This part ends the middle section of a flooded undersea hull, and joins it to the next one. Four a year. Positions are from the hull's axis, z up.
- Mating ring: twelve M12 bolts at radius 590 mm, from 15 degrees off the top; 12 mm dowels at (±590, 0). The faces must close flat.
- Lift block beyond that ring: four M16 screws at x ±38, z 582 and 628 mm, up to 47 kN each.
- Four 60 mm square beams at ±56.25 and ±131.25 degrees, centred at radius 638.2 mm, each with two M12 threads 30 mm apart.
- Top strut, 100 x 40 mm: two M12 threads at (±15, 646). In a lift its end pushes on this ring with up to 95 kN along the hull.
- Skins: inside radius 669 mm; 40 M6 screws at 7.5 degree pitch, none at the beams or within 18 degrees of the top.
- A foam block 1,116 mm across enters the bore.
- Sea water.

All the joint's forces meet here, so I use a solid ring of 6061-T6 plate, 40 mm thick. It is plasma cut with 5 mm to spare, then its rim and its bore are routed: plasma leaves a soft, finely cracked edge, and a lift puts up to 140 MPa in the ring. A rolled and welded ring would distort and still need machining.

The rim is 1,337.4 mm across, 0.3 mm under the skins all round, so they draw down on it. The 1,120 mm bore lets the foam in and leaves a band 109 mm wide for the bolts.

The M12 joint bolts and M16 lift screws thread into the ring itself, through its full 40 mm. That offers the M16 up to 2.5 diameters of thread, and no nuts have to be held inside the hull. Screws into beams and strut come from the joint face, so their heads are countersunk and the joint closes flat. The skin's M6 threads sit at mid-thickness, 16 mm deep. The dowel holes are reamed together with the mating ring.

The model, in build123d:

```python
"""Midbody ring.

Drawn lying flat: the origin is on the hull's axis in the joint face, y is the brief's z (up), and z runs along the hull into the middle section.
"""

import math
from build123d import *

HULL_R = 675
SKIN = 6
SKIN_IN = HULL_R - SKIN
RING_R, RING_IN, RING_T = SKIN_IN - 0.3, 560, 40
JOINT_R, JOINT_BOLTS = 590, 12  # M12: 24 kN at most in a flooded 2 g lift, proof 38
BEAM = 60
BEAM_OUT = 668.2
BEAM_R = BEAM_OUT - BEAM / 2
BEAM_ANGLES = (56.25, 131.25, -131.25, -56.25)
BEAM_SCREW_X = 15
LIFT_SCREWS = [(x, z) for x in (-38, 38) for z in (582, 628)]  # M16 through both rings of a joint: 47 kN each in a flooded 2 g lift on slings at 45 degrees, proof 70
CROWN_BEAM, CROWN_TOP = (100, 40), 666  # the strut between the lift points takes that lift's pull along the hull: 95 kN at 90 MPa, with 140 MPa in the rings
CROWN_FREE = 18.75  # degrees from the top to a lift joint's nearest skin screws, which are left with 6 kN at most, against 8.4
MID_ROW = [a for k in range(48) if (a := 3.75 + 7.5 * k - 180) not in BEAM_ANGLES and abs(a) >= CROWN_FREE]
THREAD = {3: (0.5, 3.4, 5.5), 4: (0.7, 4.5, 7), 5: (0.8, 5.5, 8.5), 6: (1, 6.6, 10), 8: (1.25, 9, 13), 10: (1.5, 11, 16), 12: (1.75, 13.5, 18), 16: (2, 17.5, 24), 24: (3, 26, 36)}
SUNK_HEAD = 2.24  # ISO 10642, times the thread
ON, UNDER = [(Align.CENTER, Align.CENTER, z) for z in (Align.MIN, Align.MAX)]
FLIP = Rot(180, 0, 0)


def polar(r, angle):
    return r * math.sin(math.radians(angle)), r * math.cos(math.radians(angle))


def rim(r, angle, z):
    """A place on a plate's edge with z outward."""
    return Rot(0, 0, -angle) * Pos(0, r, z) * Rot(-90, 0, 0)


def circle(d, count, start=0):
    return [polar(d / 2, start + 360 * k / count) for k in range(count)]


def both(x, y):
    return [(x, y), (-x, y)]


def bottoms(points, z=0):
    return [Pos(x, y, z) * FLIP for x, y in points]


JOINT_SCREWS = circle(2 * JOINT_R, JOINT_BOLTS, 180 / JOINT_BOLTS)
BEAM_SCREWS = [tuple((Rot(0, 0, -a) * Pos(x, BEAM_R)).position)[:2] for a in BEAM_ANGLES for x in (-BEAM_SCREW_X, BEAM_SCREW_X)]
CROWN_SCREWS = both(BEAM_SCREW_X, CROWN_TOP - CROWN_BEAM[1] / 2)


def cutter(kind, *wall):
    """A hole's room, from the (radius, z) points of its wall; its mouth is on z = 0."""
    room = Solid.revolve(Face(Wire.make_polygon([(*polar(r, 40), z) for r, z in [(0, 1), *wall]])), 360, Axis.Z)
    room.label = kind
    return room


def tapped(m, depth):
    """A blind thread, drilled three pitches deeper."""
    core, end = (m - THREAD[m][0]) / 2, depth + 3 * THREAD[m][0]
    return cutter("thread", (m / 2, 1), (m / 2, -depth), (core, -depth), (core, -end), (0, -end - 0.6 * core))


def through(d, depth, kind="plain"):
    return cutter(kind, (d / 2, 1), (d / 2, -depth - 1), (0, -depth - 1))


def threaded(m, depth):
    return through(m, depth, "thread")


def sunk(m, depth, d=None):
    hole, head = (d or THREAD[m][1]) / 2, SUNK_HEAD * m / 2
    return cutter("countersink", (head + 1, 1), (hole, hole - head), (hole, -depth - 1), (0, -depth - 1))


def holes(tool, places):
    with Locations(*places):
        add(tool, mode=Mode.SUBTRACT)


def dowel_holes():
    holes(through(12, RING_T, "ream"), bottoms(both(JOINT_R, 0)))


def ring():
    with BuildPart() as plate:
        Cylinder(RING_R, RING_T, align=ON)
        Hole(RING_IN)
        holes(sunk(12, RING_T), bottoms(BEAM_SCREWS))
        dowel_holes()
    return plate.part


def make_midbody_ring():
    with BuildPart() as plate:
        add(ring())
        holes(threaded(12, RING_T), bottoms(JOINT_SCREWS))
        holes(threaded(16, RING_T), bottoms(LIFT_SCREWS))
        holes(sunk(12, RING_T), bottoms(CROWN_SCREWS))
        holes(tapped(6, 16), [rim(RING_R, a, RING_T / 2) for a in MID_ROW])
    return plate.part


result = make_midbody_ring()
```
